A battery pack of 11 kg, 200 mm wide and 450 mm long, slides by hand from the rear onto a flat sheet-steel floor, and needs a guide along each side. Its front corners are bevelled by at least 8 mm and lead it in. Measured from the pack's middle and from the floor, a key rib runs along its right side only, from x = 100 to 109 and up to z = 9; the guides must centre the pack to about 1 mm, so that it meets its screws, and refuse it when it is turned back to front. The room's side walls are at x = ±150, the inside is dry but shaken, and 400 guides are needed a year.

One bent strip can do both sides if it is simply placed differently. It is an angle of 12 x 12 mm, 300 mm long, in 1.2 mm S235, standing on the edge of one leg.

On the right, the upright leg stands outside the rib and the top leg points inward, ending at x = 101, 1 mm from the pack. The rib runs beneath it with 1.8 mm to spare. On the left, the same piece stands with its upright leg at x = -101, again 1 mm from the pack, and its top leg points away. A pack turned round brings its rib to that side, where it runs into the end of the upright leg and stops.

The guides only steer, so thin sheet is enough, and the bend stiffens it. Laser cutting and one bend make the piece; it is welded to the floor. The stitches go on the side away from the pack, because on the left a bead on the near side would fill the 1 mm gap. There they sit at the guide's two ends, where the torch gets in under the top leg.

The model, in CadQuery:

```python
"""Battery guide. Stands on the room's floor. The left one's wall and the right one's lip lead the pack onto its screw holes.

Here z = 0 is the guide's top, 12 mm above the floor, and x = 0 is the right face of its upright leg:
113 mm to the right of the pack's middle for the right guide, 101 mm to the left of it for the left one.
"""

import cadquery as cq

LID_T = 1.2
GUIDE = (12, 12, 300)


def angle(w, h, length, t):
    """A bent strip along y: one leg lies under z = 0 toward -x, the other hangs behind x = 0.

    The inside radius is one thickness.
    """
    return (
        cq.Workplane("XZ")
        .polyline([(-w, 0), (0, 0), (0, -h), (-t, -h), (-t, -t), (-w, -t)])
        .close()
        .extrude(length / 2, both=True)
        .edges(cq.selectors.NearestToPointSelector((-t, 0, -t)))
        .fillet(t)
        .edges(cq.selectors.NearestToPointSelector((0, 0, 0)))
        .fillet(2 * t)
    )


result = angle(*GUIDE, LID_T)
```
